- Fixed hollow axle: carries a driven wheel, while a 14 mm half shaft turns inside it. 80 a year.
- Datum: robot's steering axis, distances outward along the wheel's axis.
- Mounting face at 128, with a 40 mm bore to centre in, free to a depth of 9 mm. Four M5 threads on a 52 mm circle lie in the gearbox behind it.
- Two 6005 bearings (25 × 47 × 12) at 146 to 158 and 172 to 184. The outer one must be held axially.
- The turning rim has a recess 65 mm across, from 133 to 142. The half shaft's flange closes the wheel at 189. The shaft is pushed in through the sleeve with its key fitted, 5 mm wide and standing 2 mm proud.
- Load: 4.3 kN upward at 164, plus 2 kN sideways at the tread, 45 mm below the axis.
- Wet, with shocks from the ground.

The critical section is the shoulder at 146, where the sleeve drops to 25 mm. The moment there is 4.3 kN × 18 mm + 2 kN × 45 mm = 167 N m. With a 19 mm bore the section modulus is 1,020 mm³, so the stress is about 164 MPa before any notch effect. That calls for 42CrMo4. If the shoulder's inner corner were sharp, shocks could start a crack there. So that corner has a radius of 0.5 mm, which clears the bearing's 0.6 mm corner. The peak is then about 2.7 × 164 = 440 MPa, below the 650 MPa yield of the quenched and tempered steel. The bore still leaves 2.5 mm all round the half shaft, but only 0.16 mm at the corners of its key as it is pushed through, so it must not be made smaller.

Every surface but the screw holes is round about one axis, so the sleeve is turned. Pilot and bearing seat must run true to each other, and the pilot is turned from the seat.

A 39.97 mm pilot, 4 mm long, centres it. The flange is 62 mm across and 6 mm thick, so the rim's 65 mm recess turns freely round it. Four 5.5 mm holes take the M5 screws, whose heads end at 139, short of the recess's floor. A 31 mm neck forms the shoulder for the inner bearing. A circlip groove at 184 holds the outer one. Zinc plating protects it.

CAD program (CadQuery, mm):

```python
"""Wheel sleeve. Fixed hollow axle that carries the wheel's bearings"""

import cadquery as cq

CLEARANCE = {3: 3.4, 4: 4.5, 5: 5.5, 6: 6.6, 8: 9, 10: 11}
LEAD_IN = 0.5
WHEEL_BEARING, BEARING_X = (25, 47, 12), (146, 172)  # 6005
SLEEVE_BORE, SLEEVE_FLANGE_T, SLEEVE_NECK, SLEEVE_END, CLIP_D, CLIP_T = 19, 6, 31, 188, 23.9, 1.2  # DIN 471
SLEEVE_FILLET = 0.5  # in the shoulder's inner corner; the bearing's own corner is 0.6
DRIVE_PILOT = 40
DRIVE_PCD = 52
CRADLE_X = 116
CRADLE_CHEEK = 12


def sleeve_profile():
    """Half section (radius, height) about z."""
    face, seat, groove = CRADLE_X + CRADLE_CHEEK, WHEEL_BEARING[0] / 2, BEARING_X[1] + WHEEL_BEARING[2]
    pilot = DRIVE_PILOT / 2 - 0.015
    return [
        (SLEEVE_BORE / 2, face - 4),
        (pilot - LEAD_IN, face - 4),
        (pilot, face - 4 + LEAD_IN),
        (pilot, face),
        (31, face),
        (31, face + SLEEVE_FLANGE_T),
        (SLEEVE_NECK / 2, face + SLEEVE_FLANGE_T),
        (SLEEVE_NECK / 2, BEARING_X[0]),
        (seat, BEARING_X[0]),
        (seat, groove),
        (CLIP_D / 2, groove),
        (CLIP_D / 2, groove + CLIP_T + 0.1),
        (seat, groove + CLIP_T + 0.1),
        (seat, SLEEVE_END - LEAD_IN),
        (seat - LEAD_IN, SLEEVE_END),
        (SLEEVE_BORE / 2, SLEEVE_END),
    ]


reach = WHEEL_BEARING[0] / 2 + 0.5
shoulder_corner = cq.selectors.BoxSelector(
    (-reach, -reach, BEARING_X[0] - 0.1), (reach, reach, BEARING_X[0] + 0.1), boundingbox=True
)

drive_holes = (
    cq.Workplane("XY", origin=(0, 0, CRADLE_X + CRADLE_CHEEK))
    .polarArray(DRIVE_PCD / 2, 45, 360, 4)
    .circle(CLEARANCE[5] / 2)
    .extrude(SLEEVE_FLANGE_T)
)

result = (
    cq.Workplane("XZ")
    .polyline(sleeve_profile())
    .close()
    .revolve(360, (0, 0), (0, 1))
    .edges(shoulder_corner)
    .fillet(SLEEVE_FILLET)
    .cut(drive_holes)
)
```
